A surgical micromotor and its handpiece need a holder on a robot's drilling arm. Use the motor's axis, with z = 0 at its lower shoulder and z up.

- Motor: 22 mm across, top face at z = 62. An M26 × 1 nut presses on that face; the nut's skirt ends at z = 51.
- Handpiece barrel: 19.6 mm, below z = 0. A slit collet grips it, seated in a cone of 10° to the axis that opens to 23 mm at z = −23. A second M26 × 1 nut drives the collet; its upper edge is at z = −10.
- Arm: a flat pad 20 mm from the axis, from z = 12 upward. An M5 screw at z = 26 comes 7 mm through the pad's face. For two 3 mm pins it has a hole at z = 35 and a slot, 4.5 mm long in z, at z = 17, both 5.5 mm deep.

The bur's tip, 108 mm below z = 0, is pushed sideways with 15 N. 100 a year.

Motor, handpiece and collet must share one axis, so the sleeve is turned from 6061 in one piece, with the lug milled afterwards from a collar left on the bar.

The bore is 22.05 mm down to z = 0 and then 20.5 mm, which gives the motor a ledge. The sleeve ends at z = 61.5, half a millimetre below the motor's top, so the upper nut clamps the motor and not the sleeve. The lower mouth has the 10° cone. Both ends carry M26 × 1 with a relief groove behind the thread.

The lug is 13 mm wide, 28 mm high and flat at 20 mm from the axis. The side force tips it with 15 N × 0.134 m = 2.0 N m, and its height gives the single screw a lever against that. The M5 thread has 9 mm of wall, so the screw stops 2 mm short of the motor. Two reamed holes hold the pins.

One slot, 6 × 34 mm, opens the side. The sleeve is anodised black.

The part in FreeCAD (millimetres):

```python
"""Motor sleeve. The motor's lower shoulder, z = 0 in the brief, lies at Z = -120 here; the arm's pad is toward -X."""

import math
import FreeCAD as App
import Part
from FreeCAD import Vector

BOND = 0.05
REAMER_LEAD = 0.5
LUG_R = 20
LUG_W = 13
LUG_TOP = -80
LUG_END = -108
KNOB_Z = -94
LUG_PINS = (KNOB_Z + 9, KNOB_Z - 9)
SLEEVE_D, SLEEVE_TOP, SLEEVE_END, SLEEVE_THREAD, SLEEVE_THREAD_L = 27, -58.5, -143, 26, 11
SLEEVE_SLOT = (6, -82, -116)
MOTOR_D = 22
MOTOR_END = -120
NOSE_NUT_TOP = -130
NOSE_SHOULDER = NOSE_NUT_TOP + 1
NOSE_BORE = 20.5
COLLET_SEAT_D, COLLET_TAPER = 23, 10  # the cone in the sleeve's mouth, and its angle to the axis


def outline(corners):
    """A face in the XZ plane from its corners (r, z); a third number chamfers that corner."""
    points = []
    for i, (r, z, *size) in enumerate(corners):
        corner = Vector(r, 0, z)
        if not size:
            points.append(corner)
            continue
        for neighbour in (corners[i - 1], corners[(i + 1) % len(corners)]):
            direction = (Vector(neighbour[0], 0, neighbour[1]) - corner).normalize()
            points.append(corner + direction * size[0])
    return Part.Face(Part.makePolygon(points + [points[0]]))


def turned(corners):
    """A body turned about Z from its half section (r, z)."""
    return outline(corners).revolve(Vector(0, 0, 0), Vector(0, 0, 1), 360)


def collet_cone(r):
    """The place of radius r on the cone in which the collet sits."""
    return r, SLEEVE_END + (COLLET_SEAT_D / 2 - r) / math.tan(math.radians(COLLET_TAPER))


def sleeve_section():
    """Threaded M26 x 1 at both ends."""
    r, thread, relief, bore, nose = SLEEVE_D / 2, SLEEVE_THREAD / 2, SLEEVE_THREAD / 2 - 0.8, (MOTOR_D + BOND) / 2, NOSE_BORE / 2
    upper, lower = SLEEVE_TOP - SLEEVE_THREAD_L, NOSE_SHOULDER
    return [collet_cone(nose), (COLLET_SEAT_D / 2, SLEEVE_END), (thread, SLEEVE_END, 0.7), (thread, lower - 2), (relief, lower - 2), (relief, lower), (r, lower), (r, upper), (relief, upper), (relief, upper + 2),
            (thread, upper + 2), (thread, SLEEVE_TOP, 0.7), (bore, SLEEVE_TOP, 0.3), (bore, MOTOR_END), (nose, MOTOR_END)]


def lug_face():
    r, w, fillet = SLEEVE_D / 2, LUG_W / 2, 6.5
    # the fillet touches the lug's side and the sleeve's round
    centre = Vector(-math.sqrt((r + fillet) ** 2 - (w + fillet) ** 2), w + fillet, 0)
    side = Vector(centre.x, w, 0)
    touch = centre * (r / (r + fillet))
    middle = centre + (Vector(0, -1, 0) - centre * (1 / (r + fillet))).normalize() * fillet
    side2, touch2, middle2 = [Vector(p.x, -p.y, 0) for p in (side, touch, middle)]
    corner, corner2 = Vector(-LUG_R, w, 0), Vector(-LUG_R, -w, 0)
    edges = [
        Part.Arc(touch, middle, side).toShape(),
        Part.LineSegment(side, corner).toShape(),
        Part.LineSegment(corner, corner2).toShape(),
        Part.LineSegment(corner2, side2).toShape(),
        Part.Arc(side2, middle2, touch2).toShape(),
        Part.Arc(touch2, Vector(r, 0, 0), touch).toShape(),
    ]
    return Part.Face(Part.Wire(edges))


def lug_wing():
    height = LUG_TOP - LUG_END
    wing = lug_face().translated(Vector(0, 0, LUG_END)).extrude(Vector(0, 0, height))
    return wing.cut(Part.makeCylinder(SLEEVE_D / 2 - 1, height, Vector(0, 0, LUG_END)))


def sleeve_window():
    width, top, end = SLEEVE_SLOT
    r = width / 2
    a, b = Vector(-r, 0, end + r), Vector(r, 0, end + r)
    c, d = Vector(r, 0, top - r), Vector(-r, 0, top - r)
    edges = [
        Part.Arc(a, Vector(0, 0, end), b).toShape(),
        Part.LineSegment(b, c).toShape(),
        Part.Arc(c, Vector(0, 0, top), d).toShape(),
        Part.LineSegment(d, a).toShape(),
    ]
    return Part.Face(Part.Wire(edges)).extrude(Vector(0, -SLEEVE_D, 0))


def reamed_hole(d, depth):
    r, end = round(d - 0.2, 1) / 2, depth + REAMER_LEAD  # the drill goes ahead of the reamer
    return turned([(0, 0), (d / 2, 0), (d / 2, depth), (r, depth), (r, end), (0, end + 0.6 * r)])


def sleeve_holes():
    wall = LUG_R - MOTOR_D / 2 + 0.5
    along = Vector(1, 0, 0)
    holes = [Part.makeCylinder(5 / 2, wall, Vector(-LUG_R, 0, KNOB_Z), along)]
    for z in LUG_PINS:
        hole = reamed_hole(3, 5.5)
        hole.Placement = App.Placement(Vector(-LUG_R, 0, z), App.Rotation(Vector(0, 0, 1), along))
        holes.append(hole)
    return holes


sleeve = turned(sleeve_section())
sleeve = sleeve.fuse(lug_wing()).removeSplitter()
sleeve = sleeve.cut(sleeve_window())
for hole in sleeve_holes():
    sleeve = sleeve.cut(hole)

result = sleeve.removeSplitter()
Part.show(result)
```
